Each leg of a landing gear ends on a horizontal skid. Design the fitting that joins the two tubes and lets either be replaced.

- Datum: the skid's axis, with the leg rising at right angles from its middle.
- Skid: carbon tube, 10 mm outside, running straight through.
- Leg: carbon tube, 16 mm outside, its lower end 12.5 mm above the datum.
- A brace fitting rests on this part's top face, 27 mm above the datum.
- Foam sleeves on the skid begin 21 mm either side of the leg. They hold the datum 9.5 mm off the ground, and this part must not touch it.
- A 2 g landing brings 33 N, at worst on the skid's end, 127 mm from the leg.
- 20 are needed a year, for outdoor use.

Two tubes have to be gripped and released, so the part is a split clamp for both. One 1.2 mm slit runs up from the skid's bore through the leg's socket. Two M2.5 screws beside the leg close the upper end. A third sits 8.8 mm up, in the solid between skid and leg, and closes the slit on the skid. The wall under the skid stays whole.

The skid's barrel is 40 mm long, which fits between the sleeves and spreads the moment of an end landing, 33 N x 127 mm = 4.2 N m. At 14.5 mm diameter it clears the ground by 2.25 mm. The leg is held over 14.5 mm.

PETG takes the knocks. The part prints with the leg's mouth on the bed, so that bore is upright and round. The skid's bore lies flat and has a 45 degree roof to print cleanly. Hexagonal pockets keep the nuts from turning.

The part in build123d (millimetres):

```python
"""Skid tee."""

from build123d import *

LEG_D = 16
LEG_START = 12.5
TUBE10_D = 10
LEAD_IN = 0.5
CLAMP_D, SLIT = 20.5, 1.2
TEE_TOP, TEE_L, TEE_SKID_D, TEE_GRIP = 27, 40, 14.5, 4.5
TEE_HOLES = [(12, 22), (-12, 22), (0, 8.8)]
FLOOR = (Align.CENTER, Align.CENTER, Align.MIN)
ROOF = (Align.CENTER, Align.CENTER, Align.MAX)
TO_FRONT = Rot(90, 0, 0)
TO_REAR = Rot(-90, 0, 0)


def both_sides(half):
    """A closed outline from its half on +y."""
    return half + [(x, -y) for x, y in reversed(half)]


def outline(points, plane=Plane.XY, radius=0):
    with BuildSketch(plane) as sketch:
        Polygon(*points, align=None)
        if radius:
            fillet(sketch.vertices(), radius)
    return sketch.sketch


def hexagon(plane, across_flats, at=(0, 0), rotation=0):
    with BuildSketch(plane) as sketch, Locations(at):
        RegularPolygon(across_flats / 2, 6, major_radius=False, rotation=rotation)
    return sketch.sketch


def teardrop(plane, d, angle):
    """A lying hole that prints without support: its roof, toward angle, has flanks of 45 degrees."""
    side, roof = 0.35 * d, d / 2 + 0.2
    with BuildSketch(plane) as sketch:
        Circle(d / 2)
        Polygon(*both_sides([(side, side), (roof, 2 * side - roof)]), align=None, rotation=angle)
    return sketch.sketch


def mouth(d):
    """The lead-in of a bore that runs down from z = 0."""
    with BuildPart() as cone:
        Cone(d / 2, d / 2 + LEAD_IN, LEAD_IN, align=ROOF)
    return cone.part


with BuildPart() as tee:
    Cylinder(CLAMP_D / 2, TEE_TOP, align=FLOOR)
    for s in (-1, 1):
        extrude(outline([(s * TEE_SKID_D / 2, 0), (s * CLAMP_D / 2, 7), (s * CLAMP_D, 7), (s * CLAMP_D, 0)], Plane.XZ), CLAMP_D, both=True, mode=Mode.SUBTRACT)
    Cylinder(TEE_SKID_D / 2, TEE_L, rotation=(90, 0, 0))
    with Locations(Plane.YZ):
        with Locations(*TEE_HOLES[:2]):
            Cylinder(4.2, 14)
        with Locations(TEE_HOLES[2]):
            Cylinder(4.2, CLAMP_D + 1)
    Box(SLIT, TEE_L, TEE_TOP, align=FLOOR, mode=Mode.SUBTRACT)
    extrude(teardrop(Plane.XZ, TUBE10_D, 270), TEE_L / 2, both=True, mode=Mode.SUBTRACT)
    with Locations((0, 0, LEG_START)):
        Cylinder(LEG_D / 2, TEE_TOP, align=FLOOR, mode=Mode.SUBTRACT)
    with Locations((0, 0, TEE_TOP)):
        add(mouth(LEG_D), mode=Mode.SUBTRACT)
    with Locations(*[end * Pos(0, 0, TEE_L / 2) for end in (TO_FRONT, TO_REAR)]):
        add(mouth(TUBE10_D), mode=Mode.SUBTRACT)
    for hole in TEE_HOLES:
        extrude(hexagon(Plane.YZ.offset(-TEE_GRIP), 5.3, hole, 30 if hole[0] else 0), -CLAMP_D, mode=Mode.SUBTRACT)
    with Locations(Plane.YZ.offset(CLAMP_D)), Locations(*TEE_HOLES):
        CounterBoreHole(2.9 / 2, 5.2 / 2, CLAMP_D - TEE_GRIP, 2 * CLAMP_D)

result = tee.part
```
